Front half of a welding robot's wrist: it holds the last motor and gear in line. Count forward from its joint with the wrist body; sideways and up from the axis.

- Wrist body: M3 threads at (±18, 44), (±35, 27), (±35, -19); Ø4 dowels at (0, 44) and (0, -31).
- Motor, behind: 38 mm square, Ø30 pilot, four M3 on Ø45, shaft Ø8 × 25.
- Gear, in front: Ø62 case, 24 long, six M3 on Ø56. Its output face stands 30 ahead of its back and must lie at 67. The motor's shaft enters it by 12.
- A turning flange, Ø66, starts at 74. A 50 × 62 × 5 seal runs on its hub. A 3 mm notch in its rim stands at the top at the axis's zero, against a mark on this part.

The gear is greased and needs fresh grease in service; the motor must stay dry. Loads: 51 N·m bending, 23 N·m about the axis. Spatter outside. 1,500 a year.

The gear's back lies at 67 - 30 = 37 mm, and the motor's face at 37 + 12 - 25 = 24 mm. That leaves a 13 mm web between two pockets that open to opposite ends. Such a shape draws from a die without a core, so at 1,500 a year I cast it in A356 in a gravity die, age it to T6 and machine the seats.

The web keeps grease from the motor with an 8 × 18 × 5 shaft seal. A nipple port on top and a relief port below reach the gear through drilled ways.

The Ø62 seat runs to the end face at 73, 1 mm short of the flange, and takes gear and outer seal in one bore. The wall round it is 4 to 4.7 mm. Bending of 51 N·m gives about 4 MPa there.

One dowel has a round hole and the other a slot, so they don't fight over their spacing.

The part in build123d (millimetres):

```python
"""J6 housing, for the robot's last axis. X runs forward along that axis, Y to the left and Z up; the joint with the wrist body lies at X = 140."""

import math
from functools import cache
from typing import NamedTuple
from build123d import *

DRAFT, STOCK, LEAD_IN = 1.2, 3, 0.5
SEAT_PLAY = 0.03
SLOT_PLAY = 1  # along the slot of a dowel that only clocks
PITCH = {3: 0.5, 4: 0.7, 5: 0.8, 6: 1, 8: 1.25, 10: 1.5, 12: 1.75, 16: 2}
CLEARANCE = {3: 3.4, 4: 4.5, 5: 5.5, 6: 6.6, 8: 9, 10: 11, 12: 13.5, 16: 18}


class Servo(NamedTuple):
    """An AC servo with brake and absolute encoder. Lengths count back from its mounting face."""

    watts: int
    rated: float
    peak: float
    frame: float
    pilot: float
    bolt_circle: float
    screw: int
    flange: float
    stator: float
    brake: float
    encoder: float
    cap: float
    shaft: float
    shaft_length: float
    grams: int


SERVO_100 = Servo(100, 0.32, 0.95, 38, 30, 45, 3, 6, 68, 98, 122, 36, 8, 25, 680)
PILOT_HEIGHT = 3
RELIEF_THREAD = 6
ZERO_NOTCH = 3
WRIST_SEAM = 140
WRIST_FRONT = 50
WRIST_FLANGE = [(23, WRIST_FRONT + 0.5, 8), (39.5, 32, 9), (39.5, -23, 10), (21, -37, 20)]  # y, z, radius of its left half
HOUSING_SCREWS = [(way * y, z) for y, z in ((18, 44), (35, 27), (35, -19)) for way in (-1, 1)]
HOUSING_DOWELS = [(0, 44), (0, -31)]
HOUSING_STEP, HOUSING_END, HOUSING_NOSE = 168, 213, 72
J6_MOTOR_X = 164
J6_GEAR_X = 177
J6_GEAR = 62
J6_CASE_SCREWS = (3, 6, 56)
J6_MOTOR_SEAL = (SERVO_100.shaft, 18, 5)
J6_SEAL_X = 169
J6_ROOM = 50
J6_NIPPLE_X, J6_GREASE_WAY = 158, 24


def spot(side, level, a=0, b=0):
    """The point at level along an axis; a and b are the other two coordinates in X, Y, Z order."""
    return Vector(*{"X": (level, a, b), "Y": (a, level, b), "Z": (a, b, level)}[side[-1]])


def sign(side):
    return -1 if side[0] == "-" else 1


def facing(side, level, a=0, b=0):
    """The plane through that point which looks toward side."""
    return Plane(spot(side, level, a, b), x_dir=(0, 1, 0) if side[-1] == "X" else (1, 0, 0), z_dir=spot(side, sign(side)))


def ring(d, count, start=0, at=(0, 0)):
    turns = [math.radians(start + 360 * k / count) for k in range(count)]
    return [(at[0] + d / 2 * math.cos(t), at[1] + d / 2 * math.sin(t)) for t in turns]


def bolts(pattern, start=0, at=(0, 0)):
    return ring(pattern[2], pattern[1], start, at)


def box(a0, a1, b0, b1, r=0):
    return [(a0, b0, r), (a1, b0, r), (a1, b1, r), (a0, b1, r)]


def square(size, r=0, at=(0, 0)):
    return box(at[0] - size / 2, at[0] + size / 2, at[1] - size / 2, at[1] + size / 2, r)


def spans(corners):
    """A closed outline through corners (a, b, radius) as lines (start, end) and arcs (start, middle, end, centre)."""
    points, bends = [complex(c[0], c[1]) for c in corners], []
    for k, p in enumerate(points):
        r = corners[k][2] if len(corners[k]) > 2 else 0
        back, on = ((q - p) / abs(q - p) for q in (points[k - 1], points[(k + 1) % len(points)]))
        if not r:
            bends.append((p,))
            continue
        half, inward = math.acos((back * on.conjugate()).real) / 2, (back + on) / abs(back + on)
        centre = p + inward * r / math.sin(half)
        bends.append((p + back * r / math.tan(half), centre - inward * r, p + on * r / math.tan(half), centre))
    out = []
    for bend, following in zip(bends, bends[1:] + bends[:1]):
        end = bend[2] if len(bend) > 1 else bend[0]
        out += [bend] * (len(bend) > 1) + [(end, following[0])] * (abs(following[0] - end) > 1e-6)
    return out


def outline(axis, level, corners):
    place = lambda p: spot(axis, level, p.real, p.imag)
    edges = [Edge.make_line(*map(place, s)) if len(s) == 2 else Edge.make_three_point_arc(*map(place, s[:3])) for s in spans(corners)]
    return Face(Wire(edges))


def disc(axis, level, d, at=(0, 0)):
    return Face(Wire.make_circle(d / 2, facing(axis, level, *at)))


def prism(axis, corners, start, end):
    return Solid.extrude(outline(axis, start, corners), spot(axis, end - start))


def rod(axis, d, start, end, at=(0, 0), d_end=None):
    plane = facing("+-"[end < start] + axis[-1], start, *at)
    return Solid.make_cone(d / 2, d_end / 2, abs(end - start), plane) if d_end else Solid.make_cylinder(d / 2, abs(end - start), plane)


def tapered(face, travel, angle=DRAFT, edge=0):
    """A face drawn out along travel with draft, its far edges rounded."""
    solid = Solid.extrude_taper(face if face.normal_at().dot(travel) > 0 else -face, travel, angle)
    return solid.fillet(edge, solid.faces().sort_by(Axis((0, 0, 0), travel))[-1].edges()) if edge else solid


def drafted(axis, shape, start, end, edge=0, parting=0):
    """A cast body from start to end along the pull, which narrows away from the parting. shape: corners, or (diameter, centre)."""
    widest = min(max(parting, start), end)
    face = disc(axis, widest, *shape) if isinstance(shape, tuple) else outline(axis, widest, shape)
    edges = edge if isinstance(edge, tuple) else (edge, edge)
    first, *other = [tapered(face, spot(axis, level - widest), DRAFT, r) for level, r in zip((start, end), edges) if level != widest]
    return first.fuse(*other) if other else first


class Flat(NamedTuple):
    """A face that nothing stands above."""

    name: str
    side: str
    floor: float
    stock: float = STOCK + 1.5

    def solids(self):
        return [prism(self.side, square(2000), self.floor, self.floor + 30 * sign(self.side))]


class LeadIn(NamedTuple):
    """The chamfer at the mouth of a fit."""

    name: str
    side: str
    at: tuple
    d: float
    mouth: float

    def solids(self):
        up = sign(self.side)
        return [rod(self.side, self.d - 0.2, self.mouth - up * (LEAD_IN + 0.1), self.mouth + up * 0.1, self.at, self.d + 2 * LEAD_IN + 0.2)]


class Seat(NamedTuple):
    """A round recess or bore. cored: the hole that is there before; island: a spigot that stays; mouth: the level of a fit's lead-in; fine: bored like a fit, without one."""

    name: str
    side: str
    at: tuple
    d: float
    top: float
    floor: float
    cored: float = 0
    mouth: float | None = None
    island: float = 0
    fine: bool = False

    @property
    def lead_in(self):
        return LeadIn(self.name, self.side, self.at, self.d, self.mouth)

    def solids(self):
        room = rod(self.side, self.d, self.floor, self.top, self.at)
        if self.island:
            return [room - rod(self.side, self.island, self.floor, self.top, self.at)]
        return [room] if self.mouth is None else [room, *self.lead_in.solids()]


class Holes(NamedTuple):
    """kind: drill, ream, flat (a counterbore), tap (blind, floor is the thread's end) or tap through."""

    name: str
    side: str
    spots: list
    d: float
    top: float
    floor: float
    kind: str = "drill"
    fine: float = 0

    @property
    def pitch(self):
        return self.fine or PITCH[self.d]

    @property
    def tap_drill(self):
        return round((self.d - self.pitch) * 10 + 0.01) / 10

    @property
    def drilled(self):
        return self.floor - sign(self.side) * 2 * self.pitch

    def solids(self):
        holes = [rod(self.side, self.d, self.floor, self.top, at) for at in self.spots]
        return holes + [rod(self.side, self.tap_drill, self.drilled, self.floor, at) for at in self.spots if self.kind == "tap"]


class Pocket(NamedTuple):
    name: str
    side: str
    corners: list
    top: float
    floor: float
    cutter: float

    def solids(self):
        return [prism(self.side, self.corners, self.floor, self.top)]


def machine(features):
    """Takes the features out of the part that is being built."""
    for feature in features:
        for kind in range(0, len(solids := feature.solids()), step := len(feature.spots) if isinstance(feature, Holes) else 1):
            add(solids[kind : kind + step], mode=Mode.SUBTRACT)


def servo_holes(servo, at=(0, 0)):
    return ring(servo.bolt_circle, 4, 45, at)


def dowel_slot(name, side, at, d, top, floor, toward=(0, 0)):
    """A dowel that only clocks stands in a slot, which points toward the pilot or the dowel that locates."""
    middle, half, reach = complex(*at), (d + SEAT_PLAY) / 2, (d + SLOT_PLAY) / 2
    along = (complex(*toward) - middle) / math.dist(at, toward)
    corners = [middle + along * complex(a, b) for a, b, _ in box(-reach, reach, -half, half)]
    return Pocket(name, side, [(p.real, p.imag, half) for p in corners], top, floor, math.ceil(0.75 * d))


def wrist_flange(more=0):
    """The outline of the flange between wrist body and J6 housing."""
    left = [(y + more, z + math.copysign(more, z), r) for y, z, r in WRIST_FLANGE]
    return [(0, left[0][1] + 0.6), *left, (0, left[-1][1] - 0.6), *((-y, z, r) for y, z, r in reversed(left))]


J6_CASE_SPOTS = bolts(J6_CASE_SCREWS)
J6_NIPPLE_AT, J6_ROOM_X = (J6_NIPPLE_X, 0), J6_SEAL_X + J6_MOTOR_SEAL[2]
J6_MOTOR_ROOM = (24, SERVO_100.frame / 2 + 1)
HOUSING_DEEP_HOLES = [
    Holes("J6 gear threads", "+X", J6_CASE_SPOTS, 3, J6_GEAR_X, J6_GEAR_X - 7, "tap"),
    Holes("grease ways", "+X", [(0, way * J6_GREASE_WAY) for way in (-1, 1)], 2.5, J6_GEAR_X, J6_NIPPLE_X),
]
HOUSING_CUTS = [  # bores and threads
    Flat("joint face", "-X", WRIST_SEAM),
    Pocket("face of the J6 motor", "-X", box(*(way * half for half in J6_MOTOR_ROOM for way in (-1, 1)), 5.4), WRIST_SEAM, J6_MOTOR_X, 10),
    Seat("pilot of the J6 motor", "-X", (0, 0), SERVO_100.pilot, J6_MOTOR_X, J6_MOTOR_X + PILOT_HEIGHT + 0.5, mouth=J6_MOTOR_X),
    Seat("datum bore", "-X", (0, 0), 14, J6_MOTOR_X + PILOT_HEIGHT + 0.5, J6_GEAR_X + STOCK, fine=True),  # the motor's shaft passes through it
    Holes("J6 motor threads", "-X", servo_holes(SERVO_100), 3, J6_MOTOR_X, J6_MOTOR_X + 7, "tap"),
    Holes("screw holes", "-X", HOUSING_SCREWS, CLEARANCE[3], WRIST_SEAM, HOUSING_STEP + 1),
    Holes("dowel hole", "-X", HOUSING_DOWELS[:1], 4, WRIST_SEAM, WRIST_SEAM + 6, "ream"),
    dowel_slot("dowel slot", "-X", HOUSING_DOWELS[1], 4, WRIST_SEAM, WRIST_SEAM + 6, HOUSING_DOWELS[0]),
    Flat("end face", "+X", HOUSING_END),
    Seat("seat of the J6 gear", "+X", (0, 0), J6_GEAR, HOUSING_END, J6_GEAR_X, mouth=HOUSING_END),
    Seat("grease room", "+X", (0, 0), J6_ROOM, J6_GEAR_X, J6_ROOM_X, cored=14),
    Seat("seat of the motor's seal", "+X", (0, 0), J6_MOTOR_SEAL[1], J6_ROOM_X, J6_SEAL_X, cored=14, mouth=J6_ROOM_X),
    Holes("seats of the screws", "+X", HOUSING_SCREWS, 6.5, HOUSING_STEP + 1, HOUSING_STEP - 5, "flat"),
    Holes("zero notch", "+X", [(0, HOUSING_NOSE / 2 - 1)], ZERO_NOTCH, HOUSING_END, HOUSING_END - 5, "flat"),
    Holes("seat of the grease nipple", "+Z", [J6_NIPPLE_AT], 10, WRIST_FRONT + 2, WRIST_FRONT - 2, "flat"),
    Holes("grease port", "+Z", [J6_NIPPLE_AT], 6, WRIST_FRONT - 2, WRIST_FRONT - 10, "tap"),
    Holes("grease inlet", "+Z", [J6_NIPPLE_AT], 3, WRIST_FRONT - 10, J6_GREASE_WAY - 1.5),
    Holes("relief port", "-Z", [J6_NIPPLE_AT], RELIEF_THREAD, WRIST_FLANGE[-1][1] - 1, WRIST_FLANGE[-1][1] + 8, "tap"),
    Holes("grease outlet", "-Z", [J6_NIPPLE_AT], 3, WRIST_FLANGE[-1][1] + 7, 1.5 - J6_GREASE_WAY),
]


@cache
def housing_skin():
    start = WRIST_SEAM - 2
    with BuildPart() as housing:
        add(drafted("X", wrist_flange(0.3), start, HOUSING_STEP, edge=2, parting=start))
        add(tapered(outline("X", start, box(-11, 11, 20, WRIST_FRONT + 0.5, 4)), Vector(HOUSING_STEP + 5 - start, 0, 0), DRAFT, 3))
        add(drafted("X", (HOUSING_NOSE, (0, 0)), HOUSING_STEP - 4, HOUSING_END + 2, parting=start))
        add(tapered(outline("X", start, box(8, 28, 15, 36, 4)), Vector(HOUSING_STEP + 8 - start, 0, 0), DRAFT, 2))  # lug
        add(tapered(outline("X", start, box(*(way * (half - 1.5) for half in J6_MOTOR_ROOM for way in (-1, 1)), 6)), Vector(J6_MOTOR_X - 2 - start, 0, 0), 2, 3), mode=Mode.SUBTRACT)
        add(tapered(disc("X", HOUSING_END + 2, J6_GEAR - 4), Vector(J6_GEAR_X - HOUSING_END, 0, 0), 2, 3), mode=Mode.SUBTRACT)
    return housing.part


with BuildPart() as housing:
    add(housing_skin())
    machine([*HOUSING_CUTS, *HOUSING_DEEP_HOLES])

result = housing.part
```
